A pilot's camera of 2 g has to sit in the nose of a racing drone and be set by hand to any angle from 25 to 45 degrees above the horizon, and no further. Its body is 14 mm wide, 5 mm deep and 12 mm high, with an M2 thread in the middle of each side. A socket 9 mm wide stands 3.8 mm out from the upper half of its back, in the middle. With x left, y aft and z up from the floor plate, that side-to-side axis lies at y = -75, z = 8.8, and the camera is centred on x = 8. Two 3.5 mm round posts at (0, -64) and (29.7, -64) join the floor to a roof plate 26.5 mm above and are the only ones near it to hold on to; a third stands at (-29.7, -64), beyond the wires. Three 0.7 mm wires come along the floor from the right of the camera. The drone flies outdoors and gets knocked; 1,500 a year.

Sleeves, cheeks and stops in one piece would need a mould with side cores, so at 1,500 a year I print it in PA12, which is tough and gives a little.

Two sleeves of 6.4 mm are reamed to 3.45 mm, which makes them 0.05 mm tight on the posts. They are 26.25 mm tall, so the roof keeps the mount down with 0.25 mm to spare. A web 2 mm thick and 18 mm high joins them.

Two cheeks, 1.8 mm thick, stand 14 mm apart. They are thin enough for the M2 screws to draw them onto the camera, so the same two screws are pivot and clamp. A gusset 8 mm high braces the left cheek to the far post.

A rib 2.1 mm wide behind the camera's left edge, 0.4 mm clear of the socket, is shaped so that the camera's back meets it at 25 degrees and again at 45. The wires pass through a 4 x 3.6 mm port at the foot of the right cheek.

The part in CadQuery (millimetres):

```python
"""Camera mount. Origin on the floor plate's top face, at the aircraft's centre."""

import math

import cadquery as cq

PLATE_T, BOTTOM_T, ARM_T = 1.5, 2, 4
STANDOFF_L, STANDOFF_D = 19, 3.5
NOSE_Z = 6.5  # the floor plate's underside, in the aircraft's heights
BOTTOM_Z = NOSE_Z + PLATE_T
ARM_Z = BOTTOM_Z + BOTTOM_T
MID_Z = ARM_Z + ARM_T
BAY_Z = MID_Z + PLATE_T
TOP_Z = BAY_Z + STANDOFF_L
NOSE_STANDOFF_L = TOP_Z - BOTTOM_Z
M2_CLEAR = 2.2
NOSE_POST_X = 29.7
NOSE_POST_Y = -64
NOSE_POSTS = [(x, NOSE_POST_Y) for x in (NOSE_POST_X, 0, -NOSE_POST_X)]
PLAY = 0.25  # of what lies loose between two plates, or in a slot
SLEEVE_D, SLEEVE_BORE, SLEEVE_LEAD = 6.4, STANDOFF_D - 0.05, 0.4  # reamed after printing, tight on the standoffs
PILOT_AT = (8, -75, BOTTOM_Z + 8.8)
PILOT_W = 14
PILOT_BODY = (5, 12)
TILT_LOW, TILT_HIGH, STOP_REACH, STOP_W = 25, 45, (5.5, 3), 2.1
MOUNT_H, MOUNT_WEB, CHEEK_T, CHEEK_R, GUSSET_H = 18, 2, 1.8, 3.6, 8
CHEEK_PORT_Y, CHEEK_PORT = -69.3, (4, 3.6)  # way for the camera's wires


def post_bore(x, y, height):
    """A sleeve's bore, with a lead-in at each end."""
    bore, mouth = SLEEVE_BORE / 2, SLEEVE_BORE / 2 + SLEEVE_LEAD
    return (
        cq.Workplane("XZ")
        .polyline([(0, 0), (mouth, 0), (bore, SLEEVE_LEAD), (bore, height - SLEEVE_LEAD), (mouth, height), (0, height)])
        .close()
        .revolve(360, (0, 0), (0, 1))
        .translate((x, y, 0))
    )


x, y, z = PILOT_AT[0], PILOT_AT[1], PILOT_AT[2] - BOTTOM_Z
cheeks = [x - PILOT_W / 2 - CHEEK_T, x + PILOT_W / 2]


def back(tilt, height):
    """A point on the camera's back at that tilt."""
    depth, angle = PILOT_BODY[0] / 2, math.radians(tilt)
    return (
        y + depth * math.cos(angle) + height * math.sin(angle),
        z - depth * math.sin(angle) + height * math.cos(angle),
    )


def cheek(left):
    """A cheek whose low x side is at left."""
    return (
        cq.Workplane("YZ", origin=(left, 0, 0))
        .polyline([
            (NOSE_POST_Y, 0),
            (NOSE_POST_Y, MOUNT_H),
            (y + 4, MOUNT_H),
            (y - CHEEK_R, z + 2.5),
            (y - CHEEK_R, z - 2.5),
            (y + 1.5, 0),
        ])
        .close()
        .extrude(CHEEK_T)
        .edges(cq.selectors.NearestToPointSelector((left + CHEEK_T / 2, y + 4, MOUNT_H)))
        .fillet(2)
        .edges("|X and <Y")
        .fillet(CHEEK_R)
    )


low, high = [back(TILT_LOW, -reach) for reach in STOP_REACH], [back(TILT_HIGH, reach) for reach in STOP_REACH]
hollow = (y + PILOT_BODY[0] / 2 + 1, z - 2)

# the sleeves reach the top plate, which keeps the mount down
mount = cq.Workplane("XY").pushPoints(NOSE_POSTS[:2]).circle(SLEEVE_D / 2).extrude(NOSE_STANDOFF_L - PLAY)

web = cq.Workplane("XY", origin=(0, NOSE_POST_Y, 0)).box(
    NOSE_POST_X, MOUNT_WEB, MOUNT_H, centered=(False, True, False)
)
mount = mount.union(web)

for left in cheeks:
    mount = mount.union(cheek(left))

gusset = (
    cq.Workplane("XY")
    .polyline([(cheeks[1] + 1, NOSE_POST_Y), (cheeks[1] + 1, y + 1.5), (NOSE_POST_X - 2, NOSE_POST_Y)])
    .close()
    .extrude(GUSSET_H)
)
mount = mount.union(gusset)

# the camera's back meets this rib at both ends of its tilt
rib = (
    cq.Workplane("YZ", origin=(cheeks[1], 0, 0))
    .polyline([(low[0][0], 0), (NOSE_POST_Y, 0), (NOSE_POST_Y, high[0][1]), *high, hollow, *low[::-1]])
    .close()
    .extrude(-STOP_W)
)
mount = mount.union(rib)

pivot = cq.Workplane("YZ", origin=(x, y, z)).circle(M2_CLEAR / 2).extrude(PILOT_W, both=True)
port = cq.Workplane("XY", origin=(cheeks[0] + CHEEK_T / 2, CHEEK_PORT_Y, 0)).box(
    CHEEK_T, *CHEEK_PORT, centered=(True, True, False)
)
mount = mount.cut(pivot).cut(port)

for post in NOSE_POSTS[:2]:
    mount = mount.cut(post_bore(*post, NOSE_STANDOFF_L - PLAY))

result = mount
```
